We need the main body of a 1U rack blanking panel with a temperature display, 3,000 a year. It closes the front, top, back and ends, and a separate cover enters from below. Stay within 444 x 110 x 43.65 mm and 0.7 kg, without welding or large dies.

Measure from the middle of the lower front edge: x across, y back, z up. At the front, centred at z 21.7, go a display case needing 71 x 29 mm, with a 1.6 mm wide key standing 0.95 mm past the right-hand edge, 10 mm above centre, and two snap-in switches at x ±62 needing 19.2 x 13 mm finished. Each end takes M4 ear screws at y 14 and 34, z 9.7 and 33.7, and flush M3 cover screws (heads 5.5 mm across, 0.8 deep) at y/z 64/33.7, 87/33.7 and 87/9.7.

The back, at z 26, has an M4 earth screw at x -130, a 3.6 x 1.1 mm cord tie at -80, an 8 mm jack with 7.2 mm flats at -45 and a 9.5 mm bush with 8.3 mm flats at 45. Either cord may be pulled with 30 N. The metalwork must bond through its screws.

One sheet of 0.91 mm DC01 steel, turret-punched, folded and powder-coated, makes all five walls without welding. It weighs about 0.60 kg; 1.2 mm sheet would come to 0.79 kg and miss the limit.

The body is 442 x 95.2 x 43.4 mm. The corners have 2.2 mm reliefs and 0.2 mm seams, so the walls fold freely.

M4 threads need more than the bare sheet's 1.3 turns, so collars are drawn inward to 2.0 mm, giving 2.9 turns. The countersinks for the cover's screws are 0.65 mm deep, which leaves 0.26 mm of straight hole below them.

The coat adds 0.06 mm per face. The switch openings are therefore punched 19.4 x 13.2 mm, and the double-D holes 0.2 mm over the jack and bush. A 2.5 mm square notch on the display opening's edge takes the key.

For the tie, a bridge 16 mm long and 4 mm wide is pressed 2.5 mm out of the rear wall. Threads, countersinks and a land round the earth screw are masked, so the screws make contact.

The part in CadQuery (millimetres):

```python
"""Chassis. Top, face, rear and sides, folded from one sheet."""

import cadquery as cq

WIDTH, DEPTH, HEIGHT = 442, 95.2, 43.4
MID = HEIGHT / 2
SHEET, BEND_R = 0.91, 0.9  # 20 gauge
SEAM, RELIEF = 0.2, 2.2  # at the box corners
LOW, HIGH = MID - 12, MID + 12  # rows of screws
EAR_SCREW_Y = (14, 34)
EAR_SCREWS, COVER_SCREWS = [(y, z) for y in EAR_SCREW_Y for z in (LOW, HIGH)], [(64, HIGH), (87, HIGH), (87, LOW)]
M3_HEAD = 5.5
M3_HOLE = 4.2
COLLAR_H = {3: 1, 4: 1.1}  # tapped collars by thread
PORT_Z, EARTH_X, BRIDGE_X, JACK_X, BUSH_X = 26, -130, -80, -45, 45
JACK_D, JACK_FLATS, BUSH_D, BUSH_FLATS = 8, 7.2, 9.5, 8.3  # both ports have two flats against turning
PORT_PLAY = 0.2  # in their double-D holes, before the coat
PORTS = {JACK_X: (JACK_D + PORT_PLAY, JACK_FLATS + PORT_PLAY), BUSH_X: (BUSH_D + PORT_PLAY, BUSH_FLATS + PORT_PLAY)}
BRIDGE_L, BRIDGE_W, BRIDGE_H = 16, 4, 2.5  # the supply's cord is tied to it
METER_HOLE = (71, 29)  # usual panel-meter opening
RIB_Y = 10
KEY_NOTCH = 2.5
ROCKER_X, ROCKER_HOLE = 62, (19.4, 13.2)  # leaves the miniature snap-in opening of 19.2 x 13 after the coat


def on_side(s, screws):
    """Screw places on one side (s = 1 or -1), z outward."""
    plane = cq.Plane(origin=(s * WIDTH / 2, 0, 0), xDir=(0, 1, 0), normal=(s, 0, 0))
    return cq.Workplane(plane).pushPoints([(y, s * z) for y, z in screws])


def on_rear(x):
    """A place on the rear, z outward."""
    return cq.Workplane(cq.Plane(origin=(x, DEPTH, PORT_Z), xDir=(1, 0, 0), normal=(0, 1, 0)))


def double_d(d, flats):
    return cq.Sketch().circle(d / 2).rect(flats, 2 * d, mode="i")


def tap_collars(body, places, d):
    """Draws tapped collars inward from a wall's outside."""
    depth = SHEET + COLLAR_H[d]
    collars = places.circle((d + SHEET) / 2).extrude(-depth)
    return body.union(collars)


def tap_holes(body, places, d):
    return body.cut(places.circle(d / 2).extrude(-(SHEET + COLLAR_H[d])))


chassis = (
    cq.Workplane("XY", origin=(0, DEPTH / 2, 0))
    .box(WIDTH, DEPTH, HEIGHT, centered=(True, True, False))
    .faces(">Z")
    .edges()
    .fillet(BEND_R + SHEET)
    .faces("<Z")
    .shell(-SHEET)
)
chassis = chassis.cut(
    cq.Workplane("XY", origin=(0, DEPTH / 2, HEIGHT))
    .rarray(WIDTH, DEPTH, 2, 2)
    .box(2 * RELIEF, 2 * RELIEF, 2 * RELIEF)
)
chassis = chassis.cut(
    cq.Workplane("XY", origin=(0, DEPTH / 2, 0))
    .rarray(WIDTH - 2 * SHEET - SEAM, DEPTH, 2, 2)
    .box(SEAM, 2 * RELIEF, HEIGHT, centered=(True, True, False))
)

face = cq.Workplane("XZ", origin=(0, 0, MID))
chassis = (
    chassis.copyWorkplane(face)
    .rect(*METER_HOLE)
    .cutBlind(-SHEET)
    .copyWorkplane(face)
    .pushPoints([(-ROCKER_X, 0), (ROCKER_X, 0)])
    .rect(*ROCKER_HOLE)
    .cutBlind(-SHEET)
    .copyWorkplane(face)
    .center(METER_HOLE[0] / 2, RIB_Y)
    .rect(KEY_NOTCH, KEY_NOTCH)
    .cutBlind(-SHEET)
)

for s in (1, -1):
    chassis = tap_collars(chassis, on_side(s, EAR_SCREWS), 4)
    chassis = tap_holes(chassis, on_side(s, EAR_SCREWS), 4)
chassis = tap_collars(chassis, on_rear(EARTH_X), 4)
chassis = tap_holes(chassis, on_rear(EARTH_X), 4)

for s in (1, -1):
    chassis = (
        chassis.copyWorkplane(on_side(s, COVER_SCREWS))
        .pushPoints([(y, s * z) for y, z in COVER_SCREWS])
        .cskHole(M3_HOLE, M3_HEAD, 90, SHEET)
    )

for x, hole in PORTS.items():
    chassis = chassis.cut(on_rear(x).placeSketch(double_d(*hole)).extrude(-SHEET))

ramps = [(-BRIDGE_L / 2, 0), (BRIDGE_H - BRIDGE_L / 2, BRIDGE_H), (BRIDGE_L / 2 - BRIDGE_H, BRIDGE_H), (BRIDGE_L / 2, 0)]


def bridge(lower):
    """The tie's bridge, lowered into the rear."""
    return (
        cq.Workplane("XY", origin=(BRIDGE_X, DEPTH - lower, PORT_Z))
        .polyline(ramps)
        .close()
        .extrude(BRIDGE_W / 2, both=True)
    )


chassis = chassis.union(bridge(0)).cut(bridge(SHEET))

result = chassis
```
